At each corner of a portable equipment case, one piece joins three edge members that meet at right angles. Measured from the point where the three outer case faces meet, the members' square ends lie at 26 mm, and each has an M4 thread, 12 mm deep, 9 mm in from both faces beside it. Two of the piece's outer sides lie under 2 mm panels, the third under a 2 mm spacer. A corner cap outside these is held by one M5 screw per side, 17 mm from both neighbouring faces, which enters the piece by 7.5 mm. Lifting the case puts up to 200 N on a corner. The case is used outdoors, and 480 pieces are needed a year.

The 2 mm layer outside and the members' ends leave a 24 mm cube. I saw it from 6061 square bar, face it and drill it from three sides, with the same pattern on each, so one jig serves all.

Each member is drawn up by an M4 x 16 screw from the opposite outer face. A 7.5 mm bore goes 18 mm deep and leaves a 6 mm floor under the head, so 10 mm of screw enters the member. The three bores cross near the outer corner, but the heads sit at the far ends, beyond the crossing, so all three screws fit at once.

The cap's screws get blind M5 threads 8.8 mm deep for their 7.5 mm reach. At 17 mm from the faces they miss the 7.5 mm bores by 1.75 mm. 200 N is little for an M4 screw, so strength doesn't set the size.

The model, in build123d:

```python
"""Corner block."""

from build123d import *

PANEL_T = 2
EDGE_PORT = 9
CUBE, CUBE_FLOOR, CUBE_SINK = 24, 6, 7.5  # corner block
CUBE_THREAD = (5, 8.8)
SCREW_IN = 17  # the cap's screws, from both neighbouring case faces
CUBE_END = PANEL_T + CUBE
PITCH = {3: 0.5, 4: 0.7, 5: 0.8, 6: 1}  # ISO metric coarse
CLEAR = {3: 3.4, 4: 4.5, 5: 5.5, 6: 6.6}
X, Y, Z = Vector(1, 0, 0), Vector(0, 1, 0), Vector(0, 0, 1)
CUT = Mode.SUBTRACT


def seat(point, out=Z, x=None):
    """A place whose z points out of a face."""
    return Plane(origin=Vector(point), x_dir=x, z_dir=out).location


def block(x, y, z, mode=Mode.ADD):
    with Locations((x[0], y[0], z[0])):
        Box(x[1] - x[0], y[1] - y[0], z[1] - z[0], align=Align.MIN, mode=mode)


def holes(points, d, depth, out=Z):
    with Locations(*[seat(p, out) for p in points]):
        Cylinder(d / 2, depth, align=(Align.CENTER, Align.CENTER, Align.MAX), mode=CUT)


def tapped(points, m, depth, out=Z):
    """Blind threads; the core hole runs three pitches deeper."""
    holes(points, m, depth, out)
    holes(points, m - PITCH[m], depth + 3 * PITCH[m], out)


with BuildPart() as cube:
    block(*[(PANEL_T, CUBE_END)] * 3)
    for way in (X, Y, Z):
        across = Vector(1, 1, 1) - way
        holes([way * PANEL_T + across * EDGE_PORT], CUBE_SINK, CUBE - CUBE_FLOOR, -way)
        holes([way * PANEL_T + across * EDGE_PORT], CLEAR[4], CUBE, -way)
        tapped([way * PANEL_T + across * SCREW_IN], *CUBE_THREAD, -way)

result = cube.part
```
